Design the shaft of a direct-drive underwater thruster. Positions are z, from the motor's cap towards the propeller.

A 688 bearing (8 bore, 5 wide) sits at z 22 to 27 and is free to slide in its seat. A 608 (8 bore, 7 wide) sits at z 79 to 86 with its outer ring held; it has to take 53 N of thrust both ways. The motor's rotor is a ring with a 12 mm bore, from z 30 to 74, and is bonded on. Between z 86 and 88 the housing's bore is 18 mm. Two lip seals for an 8 mm shaft run from z 88 to 102, and are pushed on from the propeller's end.

The propeller's hub starts at z 109, and its 7.2 mm bore ends at z 131. A 3 mm cross pin at z 113 drives it, and an M4 screw on the end keeps it on.

Torque is 0.5 N m, with peaks of 1.2, at up to 3,000 rpm. Oil inside, salt water outside. 360 a year.

Both ends of this shaft see different worlds: oil at the motor, salt water at the propeller. I turn it from 316, grind the seats and hard-chrome the seal track, since bare 316 would wear under the lips.

The rotor slides on from the cap's end, over an 11.96 mm seat that leaves a glue gap, up to a 15 mm collar at z 74. An 11 mm shoulder at z 79 and a circlip groove at z 86 hold the 608 between them, so thrust passes both ways. At the 688 there is only a shoulder on the inside, and the bearing slides in the cap.

The track, 7.98 mm, runs to z 105.5. Beyond it a short cone leads down to a 7 mm stub. The seals therefore pass the cross hole's edge without touching it.

Peak torque gives 16 x 1,200 / (π x 7³) = 18 MPa in the stub. Even four times that at the cross hole stays below 316's yield in shear, about 118 MPa. The M4 thread ends clear of the cross hole.

The part in build123d (millimetres):

```python
"""Thruster shaft."""

from collections import namedtuple
from build123d import *

PITCH = {2: 0.4, 3: 0.5, 4: 0.7, 5: 0.8, 6: 1, 10: 1.5}  # metric coarse
Tap = namedtuple("Tap", "at along d depth pitch through", defaults=(None, False))  # depth of full thread
Drill = namedtuple("Drill", "at along d depth sink", defaults=(None,))
DOWN = (0, 0, -1)
CAP_END = 27
STATOR_Z, STATOR_LEN, ROTOR_BORE = 32, 40, 12
FRONT_BEARING_Z = 79
REAR_BEARING_Z = 22
BEARING_END = FRONT_BEARING_Z + 7
NOSE_END = 103
SHAFT_D = 8
SHAFT_END = 131
PIN_Z = 113
PIN_D = 3
ROTOR_END = STATOR_Z + STATOR_LEN + 2
JOURNAL, TRACK_D, TRACK_END, STUB_D = SHAFT_D + 0.005, SHAFT_D - 0.02, NOSE_END + 2.5, 7  # 8 k5, and 8 h9 under the seals, whose lips clear the stub and its cross hole
SHAFT_TAIL = [(JOURNAL, REAR_BEARING_Z, 0.5), (JOURNAL, CAP_END), (10, CAP_END), (10, STATOR_Z - 3), (ROTOR_BORE - 0.04, STATOR_Z - 3, 0.4), (ROTOR_BORE - 0.04, ROTOR_END), (15, ROTOR_END)]
SHAFT_NOSE = [(15, ROTOR_END + 2), (11, ROTOR_END + 2), (11, FRONT_BEARING_Z), (JOURNAL, FRONT_BEARING_Z), (JOURNAL, BEARING_END), (TRACK_D, BEARING_END), (TRACK_D, TRACK_END),
              (STUB_D, TRACK_END + 1.5), (STUB_D, SHAFT_END, 0.5)]
SHAFT_GROOVES = [(7.6, BEARING_END, 0.9)]  # for a circlip DIN 471 8 x 0.8
SHAFT_TAPS, SHAFT_DRILLS = [Tap((0, 0, SHAFT_END), DOWN, 4, 10)], [Drill((STUB_D / 2, 0, PIN_Z), (-1, 0, 0), PIN_D + 0.05, STUB_D)]  # the pin slips in, and the propeller's hub shuts it in


def facing(at, z_dir, x_dir=None):
    return Location(Plane(origin=at, x_dir=x_dir, z_dir=z_dir))


FOOT = (Align.CENTER, Align.CENTER, Align.MIN)


def profile(points):
    """(diameter, z, radius of the arc that ends here) with the chamfers worked in; the ends of a profile meet end faces."""
    out = []
    for k, (d, z, *more) in enumerate(points):
        chamfer_size, arc = (*more, 0, 0)[:2]
        if not chamfer_size:
            out.append((d, z, arc))
            continue
        for near in (points[k - 1], points[(k + 1) % len(points)]):
            way = Vector(near[0] / 2 - d / 2, near[1] - z).normalized() * chamfer_size
            out.append((d + 2 * way.X, z + way.Y, 0))
    return out


def contour(outside, bore=None):
    """The closed half section of a turned piece; both profiles run toward +z."""
    bore = list(bore or [(0, outside[0][1]), (0, outside[-1][1])])
    if bore[0][0] == 0 and bore[0][1] != outside[0][1] and outside[0][0]:
        bore.insert(0, (0, outside[0][1]))
    if bore[-1][0] == 0 and bore[-1][1] != outside[-1][1] and outside[-1][0]:
        bore.append((0, outside[-1][1]))
    arcs = [(*p, 0, 0)[3] for p in bore[1:]] + [0]
    return profile(list(outside) + [(p[0], p[1], (*p, 0)[2], -arc) for p, arc in zip(bore, arcs)][::-1])


def half_section(outside, bore=None):
    points = contour(outside, bore)
    with BuildSketch(Plane.XZ) as sketch:
        with BuildLine():
            for (d0, z0, _), (d1, z1, arc) in zip(points, points[1:] + points[:1]):
                if arc:
                    RadiusArc((d0 / 2, z0), (d1 / 2, z1), arc)
                else:
                    Line((d0 / 2, z0), (d1 / 2, z1))
        make_face()
    return sketch.sketch


def grooves(rows, inside=False):
    for d, z, width in rows:
        with Locations((0, 0, z)):
            if inside:
                Cylinder(d / 2, width, align=FOOT, mode=Mode.SUBTRACT)
                continue
        revolve(half_section([(d + 12, z), (d + 12, z + width)], [(d, z), (d, z + width)]), Axis.Z, mode=Mode.SUBTRACT)


def tap_drill(tap):
    """Diameter and depth of the drilled hole under a thread."""
    pitch = tap.pitch or PITCH[tap.d]
    return round((tap.d - pitch) * 20) / 20, tap.depth + 2 * pitch


def tapped(taps):
    """Threads at their major diameter; a blind one ends in its tap drill's point."""
    tools = []
    for tap in taps:
        d, depth = tap_drill(tap)
        shape = [(tap.d, -0.3), (tap.d, tap.depth + 1)] if tap.through else [(tap.d, -0.3), (tap.d, tap.depth), (d, tap.depth), (d, depth), (0, depth + 0.3 * d)]
        tools.append(facing(tap.at, tap.along) * bit(shape))
    add(tools, mode=Mode.SUBTRACT)


def drilled(drills):
    tools = []
    for hole in drills:
        mouth = [(hole.sink, -0.3), (hole.sink, 0), (hole.d, (hole.sink - hole.d) / 2)] if hole.sink else [(hole.d, -0.3)]
        tools.append(facing(hole.at, hole.along) * bit(mouth + [(hole.d, hole.depth + 0.3), (0, hole.depth + 0.3 + 0.3 * hole.d)]))
    add(tools, mode=Mode.SUBTRACT)


def bit(points):
    """The room that a drill leaves."""
    rim = [(0, 0, points[0][1])] + [(d / 2, 0, z) for d, z in points] + ([(0, 0, points[-1][1])] if points[-1][0] else [])
    return Solid.revolve(Face(Wire.make_polygon(rim)), 360, Axis.Z)


with BuildPart() as shaft:
    revolve(half_section(SHAFT_TAIL + SHAFT_NOSE), Axis.Z)
    grooves(SHAFT_GROOVES)
    tapped(SHAFT_TAPS)
    drilled(SHAFT_DRILLS)

result = shaft.part
```
